We need the left wall of an air valve, a box that stands on a shelf and holds a swinging flap. Measure from the shelf and from the middle of the wall, front to rear.

The box is 210 mm front to rear and 244 high. A 2 mm front plate and a horizontal seat, its top 32 above the shelf, are welded to this wall. A hood closes the top and the rear. Shelf and hood are each held by M5 screws 12.5 outboard of the wall's inner face, 70 to front and rear.

The flap's plain bush is 14 in diameter, with a 20 mm flange on the inner face. Its axis is 44.5 up and 86.8 to the rear. With the actuator's reaction it carries up to 90 N. An actuator bracket leaves 23 mm free outside the inner face.

The air is damp and carries traces of peroxide. 120 a year.

The wall has to be flat inside, stiff enough to hold a bush, and offer edges to weld and screw to. A pan of 2 mm stainless sheet does all three without tooling.

All four flanges turn outward, so nothing disturbs the flap. They are 20 deep: room for a screw 12.5 out, and 3 mm short of the bracket. They stop 4 mm before each corner, which leaves the corners open for the brake.

The lower flange has 5.5 mm clearance holes. The upper one has 6.4 mm holes for clinch nuts, since 2 mm of sheet is too thin for a lasting M5 thread.

The bush's hole is laser-cut and reamed to 14. Its centre lies 18.2 from the rear edge, where the bend takes 4 mm, so the 20 mm flange still sits on flat metal. At 90 N the hole's edge bears 90 / (14 × 2), about 3 MPa.

The model, in CadQuery:

```python
"""Valve side left, lying with its inner face on z = 0 and its flanges up.

x points to the front and y up the wall; the origin is the wall's middle, 122 above the shelf.
The heights named _Z and _TOP count from the room's floor.
"""

import cadquery as cq

BOTH = (1, -1)
CLEAR = {3: 3.4, 4: 4.5, 5: 5.5, 6: 6.6, 8: 9}  # ISO 273 clearance holes
CLINCH = {3: (4.2, 6.3, 1.5), 4: (5.4, 7.9, 2), 5: (6.4, 8.7, 2)}  # self-clinching nuts: hole, body and height
SHEET = 2
PLATE = 3

SHELF_Z = 443
SHELF_TOP = SHELF_Z + PLATE
VALVE_X, VALVE_Y, VALVE_H, VALVE_RIM, VALVE_SCREW = 100, 105, 244, 20, (112.5, 70)
SEAT_Z = 478
FLAP_BED = 2
SEAL_SQUEEZED = 14.5
HOOD_Y = VALVE_Y + 0.3
FLAP_Y, FLAP_Z = HOOD_Y - SEAL_SQUEEZED - SHEET - FLAP_BED, SEAT_Z + SEAL_SQUEEZED - FLAP_BED
BUSH_D = 14


def fold(plane, a, height, t, reach):
    """Sheet bent to a U, 2 * a wide outside, with inside radius t; it reaches equally far to both sides of the plane."""
    r = 2 * t
    return (
        cq.Workplane(plane)
        .moveTo(-a, height)
        .lineTo(-a, r)
        .tangentArcPoint((-a + r, 0), relative=False)
        .lineTo(a - r, 0)
        .tangentArcPoint((a, r), relative=False)
        .lineTo(a, height)
        .lineTo(a - t, height)
        .lineTo(a - t, r)
        .tangentArcPoint((a - r, t), relative=False)
        .lineTo(-a + r, t)
        .tangentArcPoint((-a + t, r), relative=False)
        .lineTo(-a + t, height)
        .close()
        .extrude(reach, both=True)
    )


def pan(length, width, height, t):
    """A sheet on z = 0 with four flanges folded up, and open corners."""
    a, b = length / 2, width / 2
    return fold("XZ", a, height, t, b - 2 * t).union(fold("YZ", b, height, t, a - 2 * t))


side = pan(2 * VALVE_Y, VALVE_H, VALVE_RIM, SHEET)
flange_holes = [(s * VALVE_SCREW[1], VALVE_SCREW[0] - VALVE_X) for s in BOTH]

# Screws in the lower flange
side = (
    side.copyWorkplane(cq.Workplane("XZ", origin=(0, -VALVE_H / 2, 0)))
    .pushPoints(flange_holes)
    .circle(CLEAR[5] / 2)
    .cutBlind(-2 * SHEET)
)

# Holes for the shanks of clinch nuts in the upper flange
side = (
    side.copyWorkplane(cq.Workplane("XZ", origin=(0, VALVE_H / 2, 0)))
    .pushPoints(flange_holes)
    .circle(CLINCH[5][0] / 2)
    .cutBlind(2 * SHEET)
)

# Bush of the flap
side = (
    side.copyWorkplane(cq.Workplane("XY"))
    .pushPoints([(-FLAP_Y, FLAP_Z - SHELF_TOP - VALVE_H / 2)])
    .circle(BUSH_D / 2)
    .cutBlind(2 * SHEET)
)

result = side
```
